Each of the 24 slots in a small motor's stator needs a liner that keeps 60 varnished copper wires, at up to 400 V, off the steel. The slot is 120 mm long and 13.4 mm deep, with straight sides that widen from 4.1 mm near the bore to a round floor of 3.35 mm radius; wires enter from the bore, after which a cupped wedge with 3 mm legs closes that side, and the coil heads begin 3 mm beyond each end of the steel. A switch in the winding trips at 130 C, the wires fill 30 of the slot's 72 mm², the stator is varnished as a whole and later runs in oil, and 48,000 liners are used a year.

Insulation takes room from copper, so the liner should be thin. Polyester film 0.25 thick uses about 30 × 0.25 = 7.5 mm² of the slot's 72, and the wires still go in easily. The film is rated for about 130 C, where the switch trips.

It follows the slot as a U, with two straight legs and one round fold at the floor. The side toward the bore stays open for the wires. The legs run up to the narrow end of the slot, so those of the wedge lap them by about 3 mm and leave no bare steel between.

The liner is 126 long and stands out 3 mm at each end. There the wires bend away over film instead of over the sharp edge of the steel, and the path from copper to core is longer.

At 48,000 a year, flat blanks of about 30 x 126 are cut on a steel-rule die and folded hot round a former, so they keep their shape.

The part in CadQuery (millimetres):

```python
"""Slot liner."""

import math
import cadquery as cq

STACK_L = 120
SLOTS = 24
TOOTH_W = 3.4
SLOT_NECK_R = 28.6
SLOT_FLOOR_R = 42
SLOT_HALF = math.pi / SLOTS
SLOT_CENTRE_R = (SLOT_FLOOR_R + TOOTH_W / 2) / (1 + math.sin(SLOT_HALF))  # of the round floor
LINER_T = 0.25
LINER_CUFF = 3
LINER_L = STACK_L + 2 * LINER_CUFF


def slot_outline(inset, neck_r=SLOT_NECK_R):
    """A stator slot on +x between parallel teeth, with a round floor."""
    side = TOOTH_W / 2 + inset
    floor, neck = SLOT_CENTRE_R * math.sin(SLOT_HALF) - side, neck_r * math.tan(SLOT_HALF) - side / math.cos(SLOT_HALF)
    x, y = SLOT_CENTRE_R - floor * math.sin(SLOT_HALF), floor * math.cos(SLOT_HALF)
    return (
        cq.Workplane("XY", origin=(0, 0, -LINER_CUFF))
        .moveTo(x, y)
        .lineTo(neck_r, neck)
        .lineTo(neck_r, -neck)
        .lineTo(x, -y)
        .threePointArc((SLOT_CENTRE_R + floor, 0), (x, y))
        .close()
    )


liner = slot_outline(0).extrude(LINER_L).cut(slot_outline(LINER_T).extrude(LINER_L))

result = liner
```
